Shelf posts and lamps on a mower's frame are held by M6 bolts that pass upright through steel box tubes. The tubes are 60 mm high with 2 mm walls and would dent when the bolts are tightened. This part must prevent that.

- It takes the clamping force of one bolt, about 6 kN, from the top wall to the bottom wall.
- The bolted faces lie flat on the tube, so nothing may stand proud.
- It must stay in place when the bolt is out, and keep water from entering the tube beside the bolt.
- At the lamps another fitting crosses inside the tube. Its surface is 7 mm from the bolt's axis.
- The hole in the tube can be drilled to suit.
- Four per machine.

A length of round tube turns the clamping force into plain compression. With 10 mm outside and a 1.5 mm wall its section is π / 4 × (10² − 7²) = 40 mm², so 6 kN gives 150 MPa, below the 235 MPa yield of S235. The 7 mm bore passes an M6 bolt freely, and the 5 mm outer radius leaves 2 mm to the fitting that crosses at the lamps.

It is sawn to the tube's full 60 mm. A weld round each end holds it and seals the hole, and is then dressed flush so that posts and lamps sit flat. The shape needs nothing else, so no turning is called for.

The model, in FreeCAD:

```python
"""Rail sleeve."""

import FreeCAD as App
import Part
from FreeCAD import Vector

RAIL_H = 60
SLEEVE_D, SLEEVE_WALL = {6: 10, 8: 12, 10: 14}, 1.5  # by bolt size: tubes, welded in and dressed flush, that keep a box section from being crushed


def ring(inside, outside, length):
    tube = Part.makeCylinder(outside / 2, length)
    return tube.cut(Part.makeCylinder(inside / 2, length))


bolt = 6
length = RAIL_H

result = ring(SLEEVE_D[bolt] - 2 * SLEEVE_WALL, SLEEVE_D[bolt], length)
Part.show(result)
```
